Air pistons behind an indexing head close its collet through the hollow spindle. This part carries their force from a swivel at the rear to the closing sleeve at the front, and draws the sleeve back again.

- Datum: the sleeve's flat rear face, with the collet closed. It has a 6.6 mm hole on the axis, through which an M6 screw reaches 12 mm past the face.
- The swivel cup's front face lies 68.8 mm behind the datum. The cup is 16 mm across, with an M12 thread 17 mm deep.
- The spindle's bore is 17 mm. Bar and spindle turn together.
- Push: 3,950 N (0.7 MPa on 5,640 mm²). Pull: 740 N.
- Travel: 1 mm back and up to 5 mm forward.
- The sleeve must come off from the nose for service.
- Yearly need: 300. The place is dry and out of the coolant.

A push of 3,950 N down a 17 mm bore calls for a plain round bar. It is turned in C45 and blackened. At 16 mm across it has 0.5 mm of air all round, so it does not rub in the spindle.

The rear end steps down to an M12 stud 14 mm long, which fits the cup's 17 mm thread without bottoming. The thrust therefore passes through the shoulder, not the thread. The shoulder meets the cup on a ring from 12 to 16 mm, and 3,950 / 88 mm² = 45 MPa is the highest pressure on the bar. A relief 3 mm wide behind the thread lets the shoulder seat fully. It leaves 9.6 mm of core, which the pull loads with 740 / 72 = 10 MPa.

The front end is flat against the sleeve, with an M6 thread 17 mm deep. The screw uses 12 mm of it and carries only the pull, so it can be undone through the nose.

The model, in CadQuery:

```python
"""Push bar."""

import cadquery as cq

TAP_DEPTH = 17
NOSE_AT = -165
RELIEF_W, RELIEF = 3, 2.4
ER_GAUGE = 12.7
SLEEVE_L = 54
OPENING = 1
SLEEVE_AT = NOSE_AT + ER_GAUGE
BAR_D = 16
BAR_STUD = (12, 14)
SWIVEL = (5, 15, 4)
CUP_L = 25
FLATS_L = 8
STACK_T, STAGES = 15, 3
AIR_WAY = 3
CLAMP = dict(side=52, length=45, bore=40, stroke=10, rod=16, hollow=AIR_WAY, thread=8, tap=13, out=6.5, boss=28, bolts=40, rib=16, blend=7, ports=(11, 37))
STAGES_AT = [(k + 1) * STACK_T for k in range(STAGES)]
PISTONS_AT = [z - CLAMP["out"] - OPENING for z in STAGES_AT]
TIE_AT = PISTONS_AT[0] - FLATS_L
SWIVEL_AT = TIE_AT - SWIVEL[2]
CUP_AT, BAR_AT = SWIVEL_AT - CUP_L, SLEEVE_AT + SLEEVE_L

BAR_L = CUP_AT - BAR_AT

result = (
    cq.Workplane("XY")
    .circle(BAR_D / 2)
    .extrude(BAR_L)
    .faces("<Z")
    .edges()
    .chamfer(0.5)
    .faces(">Z")
    .workplane()
    .circle((BAR_STUD[0] - RELIEF) / 2)
    .extrude(RELIEF_W)
    .faces(">Z")
    .workplane()
    .circle(BAR_STUD[0] / 2)
    .extrude(BAR_STUD[1] - RELIEF_W)
    .faces(">Z")
    .edges()
    .chamfer(1.2)
    .faces("<Z")
    .workplane()
    .hole(6, TAP_DEPTH)
)
```
